- Eight open tube ends in the deck frame of an outdoor soil rig need closing, so that mud and water stay out. That makes 800 a year.
- The tubes are 32 x 32 mm mild steel with a 3 mm wall. Their bore is 26 x 26 mm with 3 mm corner radii.
- Nothing may stand out past the tube's end: folding jacks and the chuck's opening lie close by.
- The closure must stay put for the rig's life and go through powder coating with the frame.
- It carries no load beyond a knock from a boot or a tool.

A plastic plug would not survive the coating oven, and a plate over the end would stand out. So the cap goes inside the bore and is welded round its edge, flush with the tube. The bead is then ground flush too, since an upright jack's leg touches the end of the tube beside it.

It is a 24.5 mm square of 2 mm S235 with 4 mm corners. A 25.8 mm square with the bore's own 3 mm corners would fill a bore of exactly 26 mm, but that is too tight for ordinary welded tube, which may be 0.5 mm under size outside and 10% over in the wall: its bore is then 31.5 - 2 x 3.3 = 24.9 mm, 0.9 mm less than such a cap, and its seam leaves a bead inside. The 24.5 mm cap drops in by hand, once any seam bead in its way is filed off, and the gap, 0.75 mm a side and 1.5 mm at the corners in a 26 mm bore, is still small enough to weld across. With 2 mm of metal it can take the weld's heat beside a 3 mm wall, and a boot won't dent it.

The shape has no holes and no front or back, so it can be nested into the scrap between larger laser-cut pieces and fitted either way round.

The model, in OpenSCAD:

```openscad
// Tube cap.

$fn = 96;

width = 24.5;  // enters the smallest bore of welded tube, 24.9
height = 24.5;
thickness = 2;
radius = 4;

module flat(width, height, thickness, radius = 0) {
    linear_extrude(thickness)
        offset(r = radius)
            square([width - 2 * radius, height - 2 * radius], center = true);
}

flat(width, height, thickness, radius);
```
